This shaft carries one driven wheel of a cleaning robot and takes its torque from a gearbox. Distances run outward from the gearbox's mounting face.

- Gearbox shaft: 10 mm diameter, 24 mm long, cross-drilled 4 mm at 18 mm. A plain steel pin 4 × 20 is available.
- Two 6003 bearings (17 × 35 × 10), at 4 to 14 mm and 34 to 44 mm.
- Lip seal for a 17 mm shaft, at 46 to 51 mm.
- Wheel hub from 55 to 80 mm: 14 mm bore with two flats 11 mm apart. An M6 screw and washer at the outer end must clamp it.
- Wheel load 320 N at 72 mm, three times that in shocks; torque up to 11 N m.
- Dirty water and detergent outside the seal.
- Quantity: 4,000 a year.

The wet end and the seal's track decide the material: 303 stainless, turned from bar, with the flats milled and the pin's hole reamed.

The shaft is 76 mm long. A 21 mm collar, 20 mm long, spaces the bearings and gives both a shoulder. The inner end has a 10 mm bore, 23 mm deep, for the gearbox shaft. The cross pin passes through the collar, where the wall is 5.5 mm, and its 20 mm length stays inside the 21 mm diameter. At 11 N m each shear face carries 11,000 / 10 = 1,100 N, or 88 MPa.

Outside the seal the shaft steps down to 14 mm with flats 11 mm apart. The step is the shoulder for the hub. The shaft ends 1 mm inside the hub, so the M6 screw clamps the hub and not the shaft's end.

The seal and the outer bearing go on over the step's 17 mm edge. A square edge can cut the seal's lip, so this one has a smooth 0.6 mm radius; 0.9 mm of shoulder is left round the hub's bore.

The flats are the weakest place in bending: 320 N × 17 mm / 222 mm³ = 25 MPa, or 74 MPa in a shock.

CAD program (CadQuery, mm):

```python
"""Axle. Its bore takes the gearbox's shaft and a cross pin. z = 0 is its inner end, 3 mm outward of the gearbox's mounting face."""

import cadquery as cq

AXLE_STEPS = ((17, 11), (21, 31), (17, 52), (14, 76))
AXLE_FLATS, AXLE_BORE, AXLE_PIN, AXLE_PIN_AT = 11, (10, 23), (4, 20), 15
SEAL_LEAD = 0.6  # smooth radius on the edge over which the seal's lip and the outer bearing go on
LEAD = 0.5  # lead-in at each end

(inner, shoulder), (collar, collar_end), (seat, start), (tip, end) = AXLE_STEPS

# The stepped shaft
axle = (
    cq.Workplane("XZ")
    .moveTo(0, 0)
    .lineTo(inner / 2 - LEAD, 0)
    .lineTo(inner / 2, LEAD)
    .lineTo(inner / 2, shoulder)
    .lineTo(collar / 2, shoulder)
    .lineTo(collar / 2, collar_end)
    .lineTo(seat / 2, collar_end)
    .lineTo(seat / 2, start - SEAL_LEAD)
    .tangentArcPoint((-SEAL_LEAD, SEAL_LEAD), relative=True)
    .lineTo(tip / 2, start)
    .lineTo(tip / 2, end - LEAD)
    .lineTo(tip / 2 - LEAD, end)
    .lineTo(0, end)
    .close()
    .revolve(360, (0, 0), (0, 1))
)

# The bore for the gearbox's shaft
bore_d, bore_depth = AXLE_BORE
axle = axle.cut(cq.Workplane("XY").circle(bore_d / 2).extrude(bore_depth))

# The blind hole in the outer end, with the drill's cone
d, depth = 6, 20
drill = (
    cq.Workplane("XZ")
    .polyline([(0, end), (d / 2, end), (d / 2, end - depth), (0, end - depth - 0.3 * d)])
    .close()
    .revolve(360, (0, 0), (0, 1))
)
axle = axle.cut(drill)

# The cross pin's hole
pin = cq.Workplane("YZ").center(0, AXLE_PIN_AT).circle(AXLE_PIN[0] / 2).extrude(collar, both=True)
axle = axle.cut(pin)

# The flats
flat_x = (AXLE_FLATS / 2 + 10) / 2
flats = (
    cq.Workplane("XY", origin=(0, 0, start))
    .pushPoints([(-flat_x, 0), (flat_x, 0)])
    .rect(10 - AXLE_FLATS / 2, 20)
    .extrude(end - start)
)
result = axle.cut(flats)
```
